Two parallel swing arms of a therapy machine need a cross member that ties them together and carries one ball-bearing roller beside each. The arms are 4 mm plates with inner faces 140 mm apart and an 8 mm hole in each. Between arm and roller sits a 1 mm spacer; the roller's inner ring is 7 mm wide, with an 8 mm bore and 12.5 mm outside diameter. An M5 x 12 screw with a wide head clamps each end from outside the arm.

The drive can load each roller with about 280 N across the axis, and a muscle spasm with about 1,140 N. The part swings with the arms and doesn't turn in them. It works in a closed housing indoors; 800 are needed a year.

Every interface is round and on one axis, so this is a turned bar. I make it 12 mm in diameter between the rollers, with shoulders 124 mm apart. From each shoulder outward, 7 mm of inner ring and 1 mm of spacer bring the stack to the arm's face at 70 mm from the middle.

The journals are 7.97 mm, so that the rings slide on, and the same diameter runs on as a spigot into the arm. It enters 3.5 mm of the 4 mm plate. The screw head therefore clamps arm, spacer and ring against the shoulder, and doesn't bottom on the rod.

The journal is hollowed by the M5 thread. In a spasm, 1,140 N acts about 6.5 mm from the arm's middle. That is 7.4 N m on a section modulus of about 42 mm³, or 176 MPa. C45 carries that. It is blackened, which hardly changes the fit.

The model, in CadQuery:

```python
"""Roller axle. Ties the two arms, and carries the roller beside each."""

import cadquery as cq

ARM_IN = 70
ROLLER = (8, 22, 7)  # F608-2RS
SPACER = (8, 12, 1)
ROLLER_IN = ARM_IN - SPACER[2] - ROLLER[2]
BAR_D = 12
SLIP = 0.03  # off the shaft, for parts that slide on
SPIGOT = (8, 3.5)
END_THREAD = (5, 13, 17)  # M5, thread depth, drilled depth
LEAD_IN = 0.5


def tapped_end(thread=END_THREAD):
    """The room of a blind tapped hole that runs from z = 0 down."""
    d, depth, drilled = thread
    drill = cq.Workplane("XY").circle(0.42 * d).extrude(-drilled)
    return cq.Workplane("XY").circle(d / 2).extrude(-depth).union(drill)


def rod_profile(start, shoulder, plate, d=BAR_D):
    """Radius and place along a rod, from start over its shoulder to the spigot's end, in the plate whose inner face is given."""
    spigot, end = (SPIGOT[0] - SLIP) / 2, plate + SPIGOT[1]
    return [(d / 2, start), (d / 2, shoulder - LEAD_IN), (d / 2 - LEAD_IN, shoulder), (spigot, shoulder), (spigot, end - 0.4), (spigot - 0.4, end)]


AXLE_PROFILE = rod_profile(0, ROLLER_IN, ARM_IN)
profile = AXLE_PROFILE

end = profile[-1][1]
rod = (
    cq.Workplane("XZ")
    .polyline([(0, 0), *profile, (0, end)])
    .close()
    .revolve(360, (0, 0, 0), (0, 1, 0))
    .cut(tapped_end().translate((0, 0, end)))
)

result = rod.union(rod.mirror("XY"))
```
